Between a steering bearing and the fixed carriage plate above it, something must centre the two and keep the plate off the bearing's outer ring, which turns and is flush with the inner one. The inner ring has an 80 mm bore, a face 123.5 mm across and ten M5 threads on a 97 mm circle; the outer ring begins at 124.5 mm. The carriage is 15 mm thick, with the same 80 mm bore and hole circle, and a slip ring's spigot fills the top 4 mm of that bore. The slip ring's driving pin and two cables turn with the wheel in the middle, within a 56 mm circle. Thrust is 3.4 kN; a side force of 2.1 kN acts at the floor, 250 mm below the carriage. 240 pieces a year.

One turned ring can do both jobs: a flange as spacer, and a spigot on each side as centring. Turning both spigots on one axis is what lines up bearing and carriage, so it is C45 tube on the lathe, with the ten 5.5 mm holes drilled in a jig.

The flange is 3 mm thick and holds the carriage that far above the turning ring. At 112 mm across, it lies wholly on the inner ring, 6 mm short of the outer ring all round. Thrust and tilting moment together press on it with about 3,400 / 4,800 + 2,100 x 250 / 102,000 = 6 MPa.

Each spigot is 8 mm long with 0.05 mm of play in its 80 mm bore, and chamfered 0.5 mm. In the carriage that leaves 3 mm below the slip ring's spigot. The 66 mm bore gives the turning pin 5 mm of room and leaves a 7 mm wall.

The part in CadQuery (millimetres):

```python
"""Bearing pilot."""

import cadquery as cq

SLEW_BORE = 80
SLEW_PCI = 97
SLEW_HOLES = 10
PILOT_D, PILOT_T, PILOT_SPIGOT, PILOT_BORE = 112, 3, 8, 66
CLEAR = {3: 3.4, 4: 4.5, 5: 5.5, 6: 6.6, 8: 9, 10: 11, 12: 13.5}
PLAY, LEAD_IN = 0.05, 0.5


def make_bearing_pilot():
    r, bore, big, s, c = (SLEW_BORE - PLAY) / 2, PILOT_BORE / 2, PILOT_D / 2, PILOT_SPIGOT, LEAD_IN
    profile = [(bore + c, -s), (r - c, -s), (r, c - s), (r, 0), (big, 0), (big, PILOT_T), (r, PILOT_T), (r, PILOT_T + s - c),
               (r - c, PILOT_T + s), (bore + c, PILOT_T + s), (bore, PILOT_T + s - c), (bore, c - s)]
    screws = (
        cq.Workplane("XY")
        .polarArray(SLEW_PCI / 2, 0, 360, SLEW_HOLES)
        .circle(CLEAR[5] / 2)
        .extrude(PILOT_T)
    )
    return (
        cq.Workplane("XZ")
        .polyline(profile)
        .close()
        .revolve(360, (0, 0), (0, 1))
        .cut(screws)
    )


result = make_bearing_pilot()
```
